The lift motor of a robot arm stands shaft downward over the arm's frame and pulls a toothed belt. It needs a mount. Datum: motor axis, on the frame's flat top; x points along the belt.

- Frame: M4 threads at x −24 and +12, y ±42.5, each in a boss 10 mm wide. Between the bosses of the two sides the frame is an open tray, from y −37 to +37.
- Motor: 60 mm square, face at 28.5; 50 mm pilot, 3 high; M5 screws from above at radius 35, at 45° and every 90°.
- Pulley: 45 mm in diameter, up to 19.5 and down to −2.5. It goes onto the shaft from below, once the motor is screwed to the mount. The belt leaves toward +x.
- The motor must slide 2 mm each way to set the belt, which pulls 90 N.
- A neighbouring housing starts at x 23.4, rises to 10, and may come 1.5 closer.
- The cover leaves 49 mm to each side.
- The motor runs warm under a closed cover, and its heat must reach the frame.
- Yearly number: 1,200.

Heat and stiffness both ask for short, thick paths without joints, so I mill the mount from one block of 6061-T6: an 8 mm top, two 5 mm legs, and feet 5 mm thick that lie on the frame.

Between the legs runs a channel 60 mm wide and 20.5 high, open at both ends for the belt. The pulley ends 1 mm below the top plate. The 50 mm pilot bore goes right through, and the channel is open below, so the 45 mm pulley slides onto the shaft once the motor is screwed down.

Legs and feet stop at x = 19, while the top runs on to 32 over the neighbouring housing. With both units slid toward each other, 23.4 − 19 − 2 − 1.5 = 0.9 mm is left.

The feet reach 48 mm to each side, just inside the cover. Their four slots are 4.5 mm wide and allow the 2 mm each way. The motor's M5 threads go through the full 8 mm of the top.

The part in CadQuery (millimetres):

```python
"""J3 motor plate."""

import cadquery as cq

CLEAR = {4: 4.5}


def both_sides(*points):
    return [(x, side * y) for x, y in points for side in (1, -1)]


MOTOR_PILOT, MOTOR_SCREW, MOTOR_SCREW_R = 50, 5, 35
J3_SLOT = (2, 2)
J3_PLATE, J3_PLATE_H, J3_PLATE_T, J3_LEG, J3_FOOT_HALF, J3_FOOT_END = (64, 70), 28.5, 8, 5, 48, 19
J3_PLATE_SCREWS = both_sides((-24, 42.5), (12, 42.5))

length, width = J3_PLATE
channel_h = J3_PLATE_H - J3_PLATE_T

feet = (
    cq.Workplane("XY")
    .rect(length, 2 * J3_FOOT_HALF)
    .extrude(J3_LEG)
    .pushPoints(J3_PLATE_SCREWS)
    .slot2D(sum(J3_SLOT) + CLEAR[4], CLEAR[4])
    .cutThruAll()
)

# the channel for pulley and belt, and room for the neighbouring housing
channel = cq.Workplane("XY").box(length, width - 2 * J3_LEG, channel_h, centered=(True, True, False))
housing_room = (
    cq.Workplane("XY", origin=(J3_FOOT_END, 0, 0))
    .box(length, 2 * J3_FOOT_HALF, channel_h, centered=(False, True, False))
)

plate = (
    cq.Workplane("XY")
    .box(length, width, J3_PLATE_H, centered=(True, True, False))
    .union(feet)
    .cut(channel)
    .cut(housing_room)
)

# A bored seat with a lead-in at its mouth.
plate = (
    plate.faces(">Z")
    .workplane(origin=(0, 0, 0))
    .hole(MOTOR_PILOT)
    .faces(">Z")
    .edges("%CIRCLE")
    .chamfer(0.5)
)

result = (
    plate.faces(">Z")
    .workplane(origin=(0, 0, 0))
    .polarArray(MOTOR_SCREW_R, 45, 360, 4)
    .hole(MOTOR_SCREW, J3_PLATE_T)
)
```
